A small quadcopter's body is open below, and this part closes it. From the centre of the floor, the body's rim lies 10 mm up, 47.1 x 141.5 mm at its ends with 12.2 mm corners, and 44.4 mm wide inside; it has screw pilots at x ±19.8, y ±61.9, and side openings for motor leads, 11 mm wide at y ±15.6, to be closed up to 15 mm. Notches in the rim, 32 mm wide at the tail and 12 mm at the nose, are to be closed up to the circuit board, whose underside lies 12.5 mm up. Under the board at the tail hangs a socket, 13.6 mm wide about x -8.3 and down to 7.9 mm, which must stay open to the outside. Cooling fins hang in the middle, 29 mm wide and 62 long, down to 1 mm, and need air even with a load slung beneath. That load hangs on two 15 mm straps at y ±41, which pull with 20 N on each side. A switch at the tail, at x 5 and height 10.9, has its plunger's tip at y -70.8 and 0.8 mm of travel; a finger must work it from outside without driving it to its end. Just above the switch, the board's edge lies at y -70.05. Yearly need: 30,000.

The finger-worked switch settles the material. I mould the button as a tab in one with the cover, and plain PA6 bends better than a glass-filled grade. The tab is 11 mm wide and at most 0.85 mm thick, or 1.1 mm at its raised arch. Moving its top 0.9 mm over a length of 9.5 mm strains it about 1.6% there. The board's edge then stops it, when the plunger has gone about 0.6 of its 0.8 mm.

A channel 31 mm wide runs from the nose, where it is 2.8 mm high, to the fins, where it is 7.7 mm high; they enter by a window in its roof. The air that has passed them leaves through the two rear strap eyes, so a load below does not stop it. Each eye is 16 mm wide, with a round-nosed bar about 6 x 2.6 mm; 20 N over that span gives 6 MPa.

Four tongues close the lead openings. The screws sit in corner scallops. Their holes are 2.5 mm at the tail, where they locate the tab, and 2.8 mm at the nose, where the nylon may swell. Six ribs centre the cover inside the rim.

The inner faces of the outer walls lean out by 0.5° toward the rim, so that the mould's core draws. If they leaned in, as the outer faces do, they would catch it by about 0.06 mm a side. This leaves the wall about 1.4 mm thick at the rim.

CAD program (build123d, mm):

```python
"""Bottom cover."""

import math
from build123d import *

DRAFT = 0.5
SLOPE = math.tan(math.radians(DRAFT))
ON_BASE = (Align.CENTER, Align.CENTER, Align.MIN)
PITCH = 22.6
PAIRS, PITCH_Y = 6, 23.4
ROW_X = PITCH / 2
END_Y = PITCH_Y * (PAIRS - 1) / 2
SEAM_Z = 10
BOARD_Z = 12.5
BODY_R = 12.4
BODY_X, BODY_Y = ROW_X + BODY_R, END_Y + BODY_R
TAPPING_CLEAR = 2.5
TAPPING_LOOSE = 2.8
CHAMFER, COVER_WALL = 3, 1.5
SCALLOP_X, SCALLOP_Y, SCALLOP_R, SCALLOP_Z = 19.8, END_Y + 3.4, 2.5, 8
BOARD_PLAY = 0.3
RIB_T = 1.2
NOTCH_Y, NOTCH_W, NOTCH_SILL = 15.6, 11, 15.2  # the motor leads' way through the side: open below, until the cover closes it
LOCATOR_Y = (-27, 0, 27)
CHANNEL_X, CHANNEL_END, CHANNEL_H, CHANNEL_WALL = 15.5, 50, 7.7, 1.3
INLET_Y, INLET_H = 54, 2.8
EYE_Y, EYE_W, EYE_TOP, BAR_T, BAR_X = 41, 16, 7.2, 2.6, 20.4
FIN_LENGTH = 62
TONGUE_X = 15.6
SOCKET_H = 4.6
PIN_PITCH = 1.27
SOCKET_MARGIN = 3.4
PUSH_X, PUSH_W, PUSH_PROUD, PUSH_TOP = 5, 11, 0.8, 13.5
PUSH_T = 0.75
PUSH_ROOT = 4
ARCH_W, ARCH_TOP, ARCH_PROUD = 7, 12.4, 0.25
SLIT = 1
CORNERS = {"front right": (1, 1), "front left": (-1, 1), "rear left": (-1, -1), "rear right": (1, -1)}


def four(x, y):
    return [(sx * x, sy * y) for sx, sy in CORNERS.values()]


def level(z, way=1):
    """A level plane that looks up, or down if way is -1."""
    return Plane((0, 0, z), x_dir=(1, 0, 0), z_dir=(0, 0, way))


def plan(z, radius, way=1):
    """A rounded rectangle with that corner radius, its corners centred on x ±ROW_X, y ±END_Y."""
    with BuildSketch(level(z, way)) as outline:
        RectangleRounded(2 * (ROW_X + radius), 2 * (END_Y + radius), radius)
    return outline.sketch


def u_shape(radius, legs):
    """A half round about the origin, with legs toward +x."""
    with BuildSketch() as outline:
        with BuildLine():
            Polyline((0, -radius), (legs, -radius), (legs, radius), (0, radius))
            ThreePointArc((0, radius), (-radius, 0), (0, -radius))
        make_face()
    return outline.sketch


def socket_width(columns):
    return columns * PIN_PITCH + SOCKET_MARGIN


def scallops(z, radius, reach):
    """The pockets of the cover's screws, open toward the corners."""
    angle = math.degrees(math.atan2(SCALLOP_Y - END_Y, SCALLOP_X - ROW_X))
    with BuildSketch(level(z)) as outline:
        for sx, sy in CORNERS.values():
            with Locations(Location((sx * SCALLOP_X, sy * SCALLOP_Y), sy * (90 - sx * (90 - angle)))):
                add(u_shape(radius, reach))
    return outline.sketch


def cover_skin(inset, top):
    """The cover's chamfered outer body, or what lies that far inside it."""
    knee = CHAMFER + inset * math.tan(math.pi / 8)
    with BuildPart() as skin:
        extrude(plan(knee, BODY_R - inset), amount=top - knee, taper=DRAFT)
        extrude(plan(knee, BODY_R - inset, -1), amount=knee - inset, taper=45)
    return skin.part


def cover_room():
    """The room inside the cover's walls, which lean out toward the rim, so that the mould's core draws."""
    knee, radius = CHAMFER + COVER_WALL * math.tan(math.pi / 8), BODY_R - COVER_WALL
    with BuildPart() as room:
        extrude(plan(BOARD_Z, radius + (BOARD_Z - knee) * SLOPE, -1), amount=BOARD_Z - knee, taper=DRAFT)
        extrude(plan(knee, radius, -1), amount=knee - COVER_WALL, taper=45)
    return room.part


def channel(grow=0):
    """The air channel: low at the nose, then rising to full height, which it keeps to its rear end; grow gives its wall."""
    ramp = grow * math.tan(math.pi / 8)
    with BuildPart() as room:
        with BuildSketch(Plane.YZ):
            Polygon((-CHANNEL_END - grow - 0.2, -1), (BODY_Y + 2, -1), (BODY_Y + 2, INLET_H + grow), (INLET_Y + ramp, INLET_H + grow),
                    (INLET_Y + INLET_H - CHANNEL_H + ramp, CHANNEL_H + grow), (-CHANNEL_END - grow, CHANNEL_H + grow), align=None)
        extrude(amount=BODY_X, both=True)
        with BuildSketch(level(-1)):
            Rectangle(2 * (CHANNEL_X + grow), 4 * BODY_Y)
        extrude(amount=BOARD_Z, taper=DRAFT, mode=Mode.INTERSECT)
    return room.part


def strap_eyes(reach):
    """The two eyes through the right rail, as far out as reach; each passes over a bar with a round nose."""
    with BuildPart() as eyes:
        with BuildSketch(Plane.YZ.offset(CHANNEL_X - 0.5)):
            with Locations((EYE_Y, EYE_TOP), (-EYE_Y, EYE_TOP)):
                Rectangle(EYE_W, EYE_TOP + 1, align=(Align.CENTER, Align.MAX))
        extrude(amount=reach - CHANNEL_X, taper=-DRAFT)
        with BuildSketch(Plane.XZ):
            with BuildLine():
                Polyline((BAR_X, 0), (BAR_X, -2), (0, -2), (0, BAR_T + BAR_X * SLOPE), (BAR_X, BAR_T))
                ThreePointArc((BAR_X, BAR_T), (BAR_X + BAR_T / 2, BAR_T / 2), (BAR_X, 0))
            make_face()
        extrude(amount=BODY_Y, both=True, mode=Mode.SUBTRACT)
    return eyes.part


face = BODY_Y + PUSH_PROUD
with BuildPart() as cover:
    add(cover_skin(0, BOARD_Z - BOARD_PLAY))
    add(cover_room(), mode=Mode.SUBTRACT)
    # the rim lies at the seam, but rises into the body's notches at tail and nose
    with BuildSketch(level(SEAM_Z)):
        Rectangle(4 * BODY_X, 4 * BODY_Y)
        with Locations((0, -BODY_Y)):
            Rectangle(2 * TONGUE_X + 0.2, 8, mode=Mode.SUBTRACT)
        with Locations((0, BODY_Y)):
            Rectangle(socket_width(6) + 0.3, 8, mode=Mode.SUBTRACT)
    extrude(amount=CHAMFER, mode=Mode.SUBTRACT)
    # tongues that close the notches under the motor leads
    with BuildSketch(level(SEAM_Z)):
        with GridLocations(2 * BODY_X - COVER_WALL, 2 * NOTCH_Y, 2, 2):
            Rectangle(COVER_WALL - 0.2, NOTCH_W - 0.6)
    extrude(amount=NOTCH_SILL - SEAM_Z, taper=2)
    # the air channel with the heat sink's window, and the strap eyes, which also let its air out
    with BuildPart(mode=Mode.PRIVATE) as hump:
        add(channel(CHANNEL_WALL))
        with BuildSketch():
            with GridLocations(1, 2 * EYE_Y, 1, 2):
                Rectangle(2 * BODY_X + 2, EYE_W + 2 * CHANNEL_WALL + 0.2)
        extrude(amount=CHANNEL_H + CHANNEL_WALL, taper=DRAFT)
        add(cover_skin(COVER_WALL / 2, SEAM_Z), mode=Mode.INTERSECT)
    add(hump.part)
    add(channel(), mode=Mode.SUBTRACT)
    with BuildSketch(level(CHANNEL_H)):
        RectangleRounded(2 * CHANNEL_X - 0.4, FIN_LENGTH + 1, 0.5)
    extrude(amount=CHANNEL_WALL, mode=Mode.SUBTRACT)
    eyes = add(strap_eyes(BODY_X + 1), mode=Mode.SUBTRACT)
    mirror(eyes, about=Plane.YZ, mode=Mode.SUBTRACT)
    # screw scallops in the corners
    with BuildPart(mode=Mode.PRIVATE) as bosses:
        extrude(scallops(0, SCALLOP_R + 1.4, 4), amount=SEAM_Z, taper=DRAFT)
        add(cover_skin(COVER_WALL / 2, SEAM_Z), mode=Mode.INTERSECT)
    add(bosses.part)
    extrude(scallops(0, SCALLOP_R, 5), amount=SCALLOP_Z, taper=DRAFT, mode=Mode.SUBTRACT)
    for x, y in four(SCALLOP_X, SCALLOP_Y):  # the tail's holes locate the push tab; the nose's let the nylon swell
        with Locations((x, y)):
            Cylinder((TAPPING_CLEAR if y < 0 else TAPPING_LOOSE) / 2, SEAM_Z, align=ON_BASE, mode=Mode.SUBTRACT)
    # ribs that locate the cover inside the body's rim
    inner = BODY_X - COVER_WALL
    for y in LOCATOR_Y:
        with BuildSketch(Plane.XZ.offset(-y)):
            Polygon((inner - 2, 1), (inner - 1.5, 1), (inner + 0.5, 3), (inner + 0.5, SEAM_Z - 0.5), (inner - 0.15, SEAM_Z - 0.5), (inner - 0.15, SEAM_Z + 0.8), (inner - 0.6, SEAM_Z + 1.4), (inner - 1.6, SEAM_Z + 1.4), align=None)
        rib = extrude(amount=RIB_T / 2, both=True, mode=Mode.PRIVATE)
        with BuildSketch():
            with Locations((inner, y)):
                Rectangle(8, RIB_T - 0.02)
        rib &= extrude(amount=BOARD_Z, taper=DRAFT, mode=Mode.PRIVATE)
        add([rib, rib.mirror(Plane.YZ)])
    # notch for the lower socket, and the gap in which the push tab stands
    left, right, sill = PUSH_X - PUSH_W / 2 - SLIT, PUSH_X + PUSH_W / 2 + SLIT, BOARD_Z - SOCKET_H - 0.3
    with BuildSketch(Plane.XZ.offset(BODY_Y - 3.5)):
        Polygon((-TONGUE_X - 0.1, BOARD_Z), (-TONGUE_X - 0.1, SEAM_Z), (0.2 - TONGUE_X, sill), (left - 0.1, sill), (left, CHAMFER), (right, CHAMFER), (right + 0.1, BOARD_Z), align=None)
    extrude(amount=4, mode=Mode.SUBTRACT)
    # the push tab of the power button, with its raised arch
    with BuildSketch(Plane.YZ.offset(PUSH_X)):
        Polygon((-BODY_Y, CHAMFER), (-face, CHAMFER + PUSH_PROUD), (0.1 - face, PUSH_TOP), (PUSH_T - face, PUSH_TOP), (PUSH_T + 0.1 - face, PUSH_ROOT), (1.8 - BODY_Y, CHAMFER), align=None)
    tab = extrude(amount=PUSH_W / 2, both=True, mode=Mode.PRIVATE)
    with BuildSketch(level(CHAMFER)):
        with Locations((PUSH_X, -BODY_Y)):
            Rectangle(PUSH_W, 8)
    add(tab & extrude(amount=PUSH_TOP, taper=DRAFT, mode=Mode.PRIVATE))
    with BuildSketch(Plane.XZ.offset(face - 0.15)):
        with BuildLine():
            spring = [(PUSH_X + way * ARCH_W / 2, ARCH_TOP - ARCH_W / 2) for way in (-1, 1)]
            Polyline(spring[0], *[(x, CHAMFER + PUSH_PROUD - 0.14) for x, _ in spring], spring[1])
            ThreePointArc(spring[0], (PUSH_X, ARCH_TOP), spring[1])
        make_face()
    arch = extrude(amount=0.3 + ARCH_PROUD, taper=40, mode=Mode.PRIVATE)
    with BuildSketch(level(CHAMFER)):
        with Locations((PUSH_X, -face)):
            Rectangle(PUSH_W, 2 * ARCH_PROUD)
    add(arch & extrude(amount=PUSH_TOP, taper=DRAFT, mode=Mode.PRIVATE))

result = cover.part
```
